Where a belt conveyor has no room for a leg down to the floor, a cross rail 40 mm wide passes beneath it, and this part carries the conveyor's side from that rail. With the rail's top as zero, the conveyor's 3 mm side skirt starts at 5 mm and has 9 mm holes for M8 screws at 30 and 100 mm, one above the other; the deck's underside is at 139 mm, and the returning belt's edge runs 47 mm inside the skirt. The load is 1.5 kN downwards, screws can be turned only from outside the skirt, and 120 parts are needed a year.

The part has to fit between skirt and belt, so its depth is limited to 47 mm. A 40 mm square tube leaves 7 mm to the belt and matches the width of the rail it is welded to.

It is sawn square from S235 tube with a 4 mm wall, 125 mm long. That ends 14 mm below the deck, so the height is set by the screws and not by the deck. The load is no issue: 1,500 N on about 530 mm² is 3 MPa.

Nobody can hold a nut inside, so the face against the skirt has two 11 mm holes, at 30 and 100 mm, for M8 blind rivet nuts. They go in after coating. The 4 mm wall is the most such a nut grips. A 5.5 mm vent hole is drilled in a neighbouring side.

The part in FreeCAD (millimetres):

```python
"""Stub leg. z is measured from the floor: the rail's top, the brief's zero, is z = 695. The skirt lies against the +y face."""

import FreeCAD as App
import Part
from FreeCAD import Vector

RIGHT = Vector(1, 0, 0)
BACK = Vector(0, 1, 0)
RIVET_NUT, NUT_GRIP = {4: (6.1, 10), 6: (9, 13), 8: (11, 16)}, 4  # hole and length as set; the thickest wall that takes one
SKIRT_Z = 700
LEG = 40
LEG_WALL = 4
LEG_Z = (70, 820)
LEG_SCREWS_Z = (725, 795)
UNDER_Z = SKIRT_Z - 5  # the top of what passes under a bed


def rounded_bar(low, high, u, v, radius):
    bar = Part.makeBox(u, v, high - low, Vector(-u / 2, -v / 2, low))
    corners = [e for e in bar.Edges if e.BoundBox.ZLength > (high - low) / 2]
    return bar.makeFillet(radius, corners)


def tube(low, high, u, v, wall):
    """A hollow section with outside corners of twice its wall."""
    outside = rounded_bar(low, high, u, v, 2 * wall)
    inside = rounded_bar(low, high, u - 2 * wall, v - 2 * wall, wall)
    return outside.cut(inside)


def nuts(d, way, points):
    """Seats of rivet nuts, whose heads lie flush at these points and face that way."""
    return [Part.makeCylinder(RIVET_NUT[d][0] / 2, NUT_GRIP, point, -way) for point in points]


def make_stub_leg():
    low, high = UNDER_Z, LEG_Z[1]
    leg = tube(low, high, LEG, LEG, LEG_WALL)
    holes = nuts(8, BACK, [Vector(0, LEG / 2, z) for z in LEG_SCREWS_Z])
    holes.append(Part.makeCylinder(5.5 / 2, LEG, Vector(0, 0, low + 60), RIGHT))  # vent
    return leg.cut(holes)


result = make_stub_leg()
Part.show(result)
```
